A flat link bends the outer joint of a prosthetic finger by pushing and pulling on this pin, which stands in the fingertip and is held at one end only. Distances are along the pin from the middle of the fingertip. A steel blade with a 2.03 mm hole lies between -0.76 and 0.76. On the link's side the nylon fingertip has a 2.63 mm hole from the blade out to 3.9; beyond the blade a 2.03 mm hole continues to -3.9.

The link has a 2.03 mm eye and runs between 4.04 and 5.25. A side plate passes at 5.39, so nothing may stand out further. The link's force reaches 150 N in both directions. Make 250 a year, for an open, lightly greased joint.

The link hangs beside the fingertip, so the pin is a cantilever. If the nylon gave no support, 150 N would act 3.9 mm from the blade's face. The 2 mm section there would see 150 × 3.9 / 0.785 = 745 MPa. That rules out soft stainless steel and calls for tempered 42CrMo4.

Between blade and link the pin is 2.6 mm thick. The thicker part spreads load into the nylon, and its shoulder stops on the blade, so the depth is right without measuring. Retaining compound fixes it in the blade.

The tail is 2 mm and ends at -3.2, short of the hole's bottom. The link's journal is also 2 mm, from 3.9 to 5.25. It ends flush with the link and leaves 0.14 mm to the side plate.

The pin is turned from bar in one chucking, so both journals share an axis, and nickel plated all over against rust.

The model, in build123d:

```python
"""Tip pin."""

from build123d import *

DOWEL_D = 2
TIP_PIN_D = 2.6
TIP_PIN_Y = (-3.2, 5.25)
STEP_Y = 3.9
BLADE_T = 1.52


def outline(*corners):
    """A face through corners (u, v) or (u, v, radius)."""
    with BuildSketch() as sketch:
        with BuildLine():
            Polyline(*[c[:2] for c in corners], close=True)
        make_face()
        for c in corners:
            if len(c) == 3:
                fillet(sketch.vertices().sort_by_distance((c[0], c[1], 0))[0], c[2])
    return sketch.face()


def turned(*corners):
    """Revolves a profile of (diameter, z) about Z."""
    revolve(Plane.XZ * outline(*[(d / 2, z) for d, z in corners]), Axis.Z)


TIP_PIN_PROFILE = [(DOWEL_D - 0.4, TIP_PIN_Y[0]), (DOWEL_D, TIP_PIN_Y[0] + 0.2), (DOWEL_D, BLADE_T / 2), (TIP_PIN_D, BLADE_T / 2),
                   (TIP_PIN_D, STEP_Y), (DOWEL_D, STEP_Y), (DOWEL_D, TIP_PIN_Y[1])]

with BuildPart() as pin:
    turned((0, TIP_PIN_Y[0]), *TIP_PIN_PROFILE, (0, TIP_PIN_Y[1]))

result = pin.part
```
